- Joins the two upper outer arms of a foot-pumped scissor lift table and carries the two rollers on which the top frame runs.
- All positions are from the table's middle, along the axle. The arms are 15 mm steel plates with inner faces at ±175 and holes of 25.3 mm.
- The rollers are 46 in diameter and 20 wide, with inner faces at ±197. Each has a plain bush of 20 bore, 15 long from that face, then a recess 32 wide and 5 deep.
- The frame's rails stand at ±225.
- Load: 1000 kg and about 100 kg of top. Fully raised, the rollers bear 247/503 of these 10.8 kN, so 2.65 kN each.
- The rollers travel 340 mm each way per lift, for 25,000 lifts, and must come off for new bushes.
- Oil, coolant and road salt are about.
- 500 a year.

The axle has to hold two arms at a fixed distance and give each roller a journal, so I turn it in one piece from 34 mm S355 bar, which welds well to the arms.

- The middle stays at 34. Its shoulders, 350 apart, set the arms' spacing.
- A step of 24.95 passes through each arm and runs 6.8 beyond it, which leaves room for a weld beside the roller.
- The journals are 19.95 for the 20 bushes. The roller's load acts 10.2 from the journal's root: 2650 x 10.2 / 780 = 35 N/mm2, so plain structural steel is enough.
- A groove of 19 takes a standard circlip, 0.2 clear of the bush, so the roller comes off without cutting anything.
- The axle ends at ±215.2. Clip and end lie inside the roller's recess and can't touch the rails.

It is powder coated with the arms after welding, but masked from the journals' shoulders out to the ends: a coat only 0.06 thick would make the journals 20.07, too big for the bushes. The bare journals and grooves are greased against the salt before the rollers go on, and again with each new bush.

The model, in FreeCAD:

```python
"""Upper axle."""

import FreeCAD as App
import Part
from FreeCAD import Vector

RUN = 0.05  # running clearance, taken off the shaft
END_PLAY = 0.2
CIRCLIP = {16: (15.2, 22, 1), 20: (19, 27, 1.2), 25: (23.9, 33, 1.2), 30: (28.6, 38, 1.5)}  # DIN 471: groove, outside, thickness
INNER_OUT, ARM_GAP = 173, 2  # the inner arms' outer face; the room for a shim, at both faces of an arm
OUTER_IN = INNER_OUT + ARM_GAP
PIN_D = 25
JOURNAL_D = 20
ROLLER_BUSH_L = 15
HIGH_ROLLER_Y = 197
AXLE_D = 34
CHAMFER = 0.5

arm_face = OUTER_IN
roller_face = HIGH_ROLLER_Y

groove, _, clip_t = CIRCLIP[JOURNAL_D]
clip = roller_face + ROLLER_BUSH_L + END_PLAY
end = clip + 3
pin_r = (PIN_D - RUN) / 2
journal_r = (JOURNAL_D - RUN) / 2

# The half section of the upper half, from the middle out to the end
upper = [
    Vector(AXLE_D / 2, 0, arm_face),
    Vector(pin_r, 0, arm_face),
    Vector(pin_r, 0, roller_face - END_PLAY),
    Vector(journal_r, 0, roller_face - END_PLAY),
    Vector(journal_r, 0, clip),
    Vector(groove / 2, 0, clip),
    Vector(groove / 2, 0, clip + clip_t + 0.1),
    Vector(journal_r, 0, clip + clip_t + 0.1),
    Vector(journal_r, 0, end - CHAMFER),
    Vector(journal_r - CHAMFER, 0, end),
    Vector(0, 0, end),
]
lower = [Vector(p.x, 0, -p.z) for p in reversed(upper)]

profile = Part.Face(Part.makePolygon(lower + upper + lower[:1]))
result = profile.revolve(Vector(0, 0, 0), Vector(0, 0, 1), 360)
Part.show(result)
```
